The encoder at the back of a motor needs a cover that a fitter can take off by hand. Heights are from the rear face of the motor's body, which is 25 mm square with R1 edges; the outside should continue it flush. The encoder's housing is 23.7 mm square with R1.6 edges, tapers to 22.9 and is 14 mm high. On it lie a 22 mm board and, near two corners, screw heads up to height 16.8. Two M1.6 pan screws, with 3.2 mm heads, enter one side at height 2.4, 4 mm to either side of the middle. They are only slackened, never removed. There is room up to height 36. It has to keep out anything over 1 mm, in dry air. We make 1,500 a year.

Flush with a 25 mm body, it is milled hollow from square aluminium bar of that size.

The mouth is 23.8 mm square inside, which leaves 0.05 mm a side over the housing and a wall of 0.6 mm. That gap keeps out anything over 1 mm without a gasket. Two slots 1.8 mm wide, open at the mouth, slide under the heads of the slackened screws.

The wide part is 17.2 mm deep and clears the board's screw heads by 0.4 mm. Its R1.6 corners need a 3.2 mm cutter, which would be 8 diameters long at the full depth. Beyond the heads the room therefore narrows to 22.4 mm with R5.5 corners, which a stout cutter can reach, and the wall grows to 1.3 mm. The end is 1 mm thick. The outside is 27 mm long, with R1 on all its edges but those at the mouth.

The model, in build123d:

```python
"""Cap. Cover that slides over the rear housing and meets the body flush; z = 0 is its mouth."""

from build123d import *

FRAME = 25
FRAME_R = 1
EDGE = 0.3  # edge break and lead-in
SMALL_CLEAR_D = 1.8
REAR_R = 1.6
CAP_SCREW_YS = (-4, 4)
CAP_SCREW_H = 2.4
CAP_L = 27
SKIRT_W, SKIRT_L = 23.8, 17.2  # slides over the rear housing
CAP_ROOM_W, CAP_ROOM_R, CAP_END = 22.4, 5.5, 1
UP = (Align.CENTER, Align.CENTER, Align.MIN)


def end_edges(part, end):
    """The outline of a part's lowest (0) or highest (-1) face."""
    return part.faces().sort_by(Axis.Z)[end].outer_wire().edges()


with BuildPart() as cap:
    Box(FRAME, FRAME, CAP_L, align=UP)
    fillet(cap.edges().filter_by(Axis.Z) + end_edges(cap, -1), FRAME_R)
    with BuildSketch():
        RectangleRounded(SKIRT_W, SKIRT_W, REAR_R)
    extrude(amount=SKIRT_L, mode=Mode.SUBTRACT)
    chamfer(cap.faces().sort_by(Axis.Z)[0].inner_wires()[0].edges(), EDGE)
    with BuildSketch():
        RectangleRounded(CAP_ROOM_W, CAP_ROOM_W, CAP_ROOM_R)
    extrude(amount=CAP_L - CAP_END, mode=Mode.SUBTRACT)
    # open slots slide under the heads of the cap screws
    with BuildSketch(Plane.YZ.offset(FRAME / 2)):
        with Locations(*[(y, 0) for y in CAP_SCREW_YS]):
            SlotCenterToCenter(2 * CAP_SCREW_H, SMALL_CLEAR_D, rotation=90)
    extrude(amount=-2, mode=Mode.SUBTRACT)

result = cap.part
```
